Everything that turns in a 200 W brake motor sits on this shaft, which drives a gearbox through an 11 mm bore. Measured from the motor's mounting face, rearward positive, it carries: that bore from -30 to -12 with a 4 x 4 x 12 key at -20; a 12 mm bearing from -1.5 to 6.5; 14 mm bore rotor cores from 16 to 41 with a 3 x 3 x 16 key at 28.5; a bonded 10 mm brake hub from 47.45 to 57.45 with a 3 x 3 x 8 key in its middle; an 8 mm bearing from 81.5 to 88.5; and a 6 mm encoder hub from 93 to 97, held by an M3 screw. Peak torque is 1.91 N m, at up to 3,000 rpm, and 5,000 are needed a year.

Strength hardly counts: 1.91 N m twists the keyed 10.96 mm end at under 10 MPa, and its key bears 1.91 / 0.0055 / (8 x 1.5) = 29 MPa. What matters is that six seats run true to each other, so the shaft is turned from quenched and tempered 42CrMo4 and all seats are ground. For that it runs between a grinder's 60 degree centres. A plain front end would give them no hold, and a 90 degree cone at the rear would rest on its centre only at the thread's edge. So the front end has a 60 degree centre hole, 4.25 mm across with a 2 mm pilot, and the rear cone, 3.8 mm across at the mouth of the M3 thread, is cut at 60 degrees too.

A 16 mm collar from 6.5 to 16 is the largest diameter, and the shaft steps down from it both ways. The front bearing goes on from the front and stops at the collar. Cores, brake hub, rear bearing and encoder hub go on from the rear, each past smaller seats only.

Bearing seats are 0.01 mm over and the core seat 0.02 mm over, for press fits. The brake hub's seat is 0.04 mm under, which leaves room for the bond, and a 12 mm shoulder sets the hub's place. The three keyseats share one side, so they are milled in one set-up.

CAD program (CadQuery, mm):

```python
"""Motor shaft."""

from math import radians, tan
import cadquery as cq

EDGE = 0.3
HUB_PRESS = 0.02
BEARING_GRIP = 0.01
SLIP = 0.04  # a sliding or bonded seat under its bore
PITCH = {2.5: 0.45, 3: 0.5, 4: 0.7, 6: 1.0}
DRILL_POINT = 140
FRONT_BEARING = (12, 28, 8)  # 6001
REAR_BEARING = (8, 22, 7)  # 608
MOTOR_KEY = (4, 12, 2.5, 1.8)
BRAKE_KEY = (3, 8, 1.8, 1.4)
CORE_KEY = (3, 16, 1.8, 1.4)
KEY_GRIP = 0.02  # P9 keyseats
CASE_END = 40
FLANGE_FACE = 15
WORM_BORE = 11
ADAPTER = 7
ADAPTER_X = CASE_END + FLANGE_FACE
PILOT = 3
MOTOR_FLANGE, STATOR_HOUSING, BRAKE_HOUSING = 7.5, 44, 40
MOTOR_X = ADAPTER_X + ADAPTER
STATOR_HOUSING_X = MOTOR_X + MOTOR_FLANGE
BRAKE_HOUSING_X = STATOR_HOUSING_X + STATOR_HOUSING
REAR_X = BRAKE_HOUSING_X + BRAKE_HOUSING
FLANGE_LIP = 1.5
LAMINATION = 0.5
LAMINATIONS = 50
STATOR_X = 78
STACK = LAMINATION * LAMINATIONS
CORE_BORE = 14
SHAFT_REACH, SHAFT_COLLAR_D, MOTOR_KEY_X = 30, 16, 42
FRONT_BEARING_X = MOTOR_X - PILOT + FLANGE_LIP
FRONT_CLIP_X = FRONT_BEARING_X + FRONT_BEARING[2]
REAR_WALL = 5
BRAKE_BODY = 25
BRAKE_GAP = 0.15
ARMATURE = 3.3
BRAKE_HUB = 10
BRAKE_HUB_BORE = 10
BRAKE_HUB_ROOM = 0.6
BRAKE_BODY_X = REAR_X - REAR_WALL - BRAKE_BODY
ARMATURE_X = BRAKE_BODY_X - BRAKE_GAP - ARMATURE
BRAKE_HUB_X = ARMATURE_X - BRAKE_HUB_ROOM - BRAKE_HUB
REAR_BEARING_X = 143.5
ENCODER_HUB_X = 155
ENCODER_SEAT = (6, 4)
HUB_SCREW = 3


def spun(corners):
    """The solid turned about Z from corners (diameter, z)."""
    points = [(d / 2, z) for d, z in corners]
    return cq.Workplane("XZ").polyline(points).close().revolve(360, (0, 0, 0), (0, 1, 0))


def drill_depth(size, thread_depth):
    """Full-diameter depth of the drilled hole under a blind thread."""
    return thread_depth + 1.6 * PITCH[size]


def point_length(diameter):
    return diameter / 2 / tan(radians(DRILL_POINT / 2))


def tapped_hole(size, depth):
    """A blind tapped hole from z = 0 downward."""
    core, floor = size - PITCH[size], -drill_depth(size, depth)
    return spun([(0, 0), (size, 0), (size, -depth), (core, -depth), (core, floor), (0, floor - point_length(core))])


def centre_hole(mouth):
    """A 60 degree cone from z = 0 downward, for a grinder's centre."""
    return spun([(0, 0), (mouth, 0), (0, -mouth / 2 / tan(radians(30)))])


def pilot_hole(diameter, depth):
    """Room for the centre's tip, from z = 0 downward."""
    return spun([(0, 0), (diameter, 0), (diameter, -depth), (0, -depth - point_length(diameter))])


def key_plane(key, shaft_d, z):
    """The floor of a keyseat on the +X side of a shaft along Z."""
    return cq.Plane(origin=(shaft_d / 2 - key[2], 0, z), xDir=(0, 0, 1), normal=(1, 0, 0))


def keyseat(key, shaft_d, z):
    return cq.Workplane(key_plane(key, shaft_d, z)).slot2D(key[1], key[0] - KEY_GRIP).extrude(key[0])


SHAFT_STEPS = [(WORM_BORE - SLIP, MOTOR_X - SHAFT_REACH), (FRONT_BEARING[0] + BEARING_GRIP, FRONT_BEARING_X), (SHAFT_COLLAR_D, FRONT_CLIP_X), (CORE_BORE + HUB_PRESS, STATOR_X), (CORE_BORE - 2, STATOR_X + STACK),
               (BRAKE_HUB_BORE - SLIP, BRAKE_HUB_X), (BRAKE_HUB_BORE - 0.2, BRAKE_HUB_X + BRAKE_HUB), (REAR_BEARING[0] + BEARING_GRIP, REAR_BEARING_X), (ENCODER_SEAT[0] - SLIP, ENCODER_HUB_X),
               (0, ENCODER_HUB_X + ENCODER_SEAT[1])]  # diameter, and the x at which it starts
SHAFT_KEYS = [(MOTOR_KEY, WORM_BORE, MOTOR_KEY_X - MOTOR_X), (BRAKE_KEY, BRAKE_HUB_BORE, BRAKE_HUB_X + BRAKE_HUB / 2 - MOTOR_X), (CORE_KEY, CORE_BORE, STATOR_X + STACK / 2 - MOTOR_X)]
HUB_TAP_DEPTH, HUB_CENTRE_D = 7, 3.8
FRONT_CENTRE_D, FRONT_PILOT = 4.25, (2, 4.5)  # the pilot's diameter, and its depth from the end face


def motor_shaft_corners():
    """z = 0 is the motor's mounting face; a high step is chamfered, a low one is a cone."""
    corners, before = [], 0
    for d, x in SHAFT_STEPS:
        small, large, z = *sorted((before, d)), x - MOTOR_X
        if large - small > 4 * EDGE:
            step = [(small, z), (large - 2 * EDGE, z), (large, z + EDGE if d > before else z - EDGE)]
        else:
            step = [(small, z + before - d), (large, z)]
        corners += step if d > before else step[::-1]
        before = d
    return corners


shaft = spun(motor_shaft_corners())
for key, d, z in SHAFT_KEYS:
    shaft = shaft.cut(keyseat(key, d, z))
for hole in (tapped_hole(HUB_SCREW, HUB_TAP_DEPTH), centre_hole(HUB_CENTRE_D)):
    shaft = shaft.cut(hole.translate((0, 0, SHAFT_STEPS[-1][1] - MOTOR_X)))
for hole in (centre_hole(FRONT_CENTRE_D), pilot_hole(*FRONT_PILOT)):
    shaft = shaft.cut(hole.rotate((0, 0, 0), (1, 0, 0), 180).translate((0, 0, -SHAFT_REACH)))

result = shaft
```
